- Top rim of a welded floor socket, in which the square column of a welding robot stands and is clamped.
- Datum: the column's nominal axis, x and y square to its sides.
- Column: 200 mm square tube, corners of 8 mm radius, up to 202 mm over tolerance and paint. It must bear on fixed faces at x = -100 and y = -100.
- Below: a 220 mm square tube with 10 mm corner radius, centred on the axis and welded on.
- Above: two clamp lugs, 64 mm wide, from 104 to 155 mm out on +x and on +y. Each has two holes for M12 screws, 136 mm out and 21 mm to each side.
- Each lug is pushed outward with up to 20 kN, 14 mm above the collar.
- Workshop floor, spatter. 200 a year.

The collar has to weld to the socket and hold screw threads, so it is 12 mm S235 plate, laser cut, then drilled and tapped.

The opening is 203 mm square but shifted by 1.5 mm toward +x and +y. Its edges at -100 are the column's fixed faces, and all the play lies on the clamps' sides. Its corners have a radius of 5 mm, less than the tube's 8, so the flats touch first.

The outside is a 320 mm disc. It covers the lugs, whose corners lie 158 mm out at most, and leaves about 8.6 mm beyond the socket's corners for the weld.

A lug tips about its outer edge, 19 mm from its screws: 20 kN x 14 / 19 / 2 gives 7.4 kN a screw. The M12 threads run through the full 12 mm, one diameter, which holds that easily in steel.

CAD program (build123d, mm):

```python
"""Base collar."""

from build123d import *

COLLAR_D = 320
COLLAR_T = 12
LUG_SCREW_X = 136
LUG_SCREW_Y = 21
WAY_PLAY, WAY_R = 3, 5  # room for an EN 10219 tube at its largest, and its coat
COLUMN = 200
PITCH = {3: 0.5, 4: 0.7, 5: 0.8, 6: 1, 8: 1.25, 10: 1.5, 12: 1.75, 16: 2, 20: 1.5, 32: 1.5}  # M20 and M32: gland threads
UP = (0, 0, 1)
HANGING = (Align.CENTER, Align.CENTER, Align.MAX)


def grid(xs, ys):
    return [(x, y) for x in xs for y in ys]


def both(size, middle=0):
    return (middle - size / 2, middle + size / 2)


def at_z(spots, z):
    return [(x, y, z) for x, y in spots]


LUG_HOLES = grid([LUG_SCREW_X], both(2 * LUG_SCREW_Y))
COLLAR_HOLES = LUG_HOLES + [(y, x) for x, y in LUG_HOLES]


def seats(points, out):
    """Places whose z axis points out of the work."""
    return [Location(Plane(origin=p, z_dir=out)) for p in points]


def holes(points, out, d, depth):
    with Locations(*seats(points, out)):
        Cylinder(d / 2, depth, align=HANGING, mode=Mode.SUBTRACT)


def core_hole(m):
    return round(m - PITCH[m], 1)


def tapped(points, out, m, depth, blind=True):
    """Threads at the major diameter; under a blind one the core hole runs on for three pitches."""
    holes(points, out, m, depth)
    if blind:
        holes(points, out, core_hole(m), depth + 3 * PITCH[m])


def plate(points, radius=0):
    """A flat outline with rounded corners."""
    with BuildSketch() as flat:
        Polygon(*points, align=None)
        if radius:
            fillet(flat.vertices(), radius)
    return flat.sketch


def rounded(width, height, radius, x=0, y=0):
    return plate([(x - width / 2, y - height / 2), (x + width / 2, y - height / 2), (x + width / 2, y + height / 2), (x - width / 2, y + height / 2)],
                 radius)


def column_way():
    """The screws hold the column against its -x and -y sides, which are the robot's datum; all the play lies on the screws' sides."""
    return rounded(COLUMN + WAY_PLAY, COLUMN + WAY_PLAY, WAY_R, WAY_PLAY / 2, WAY_PLAY / 2)


with BuildPart() as collar:
    with BuildSketch():
        Circle(COLLAR_D / 2)
        add(column_way(), mode=Mode.SUBTRACT)
    extrude(amount=COLLAR_T)
    tapped(at_z(COLLAR_HOLES, COLLAR_T), UP, 12, COLLAR_T, blind=False)

result = collar.part
```
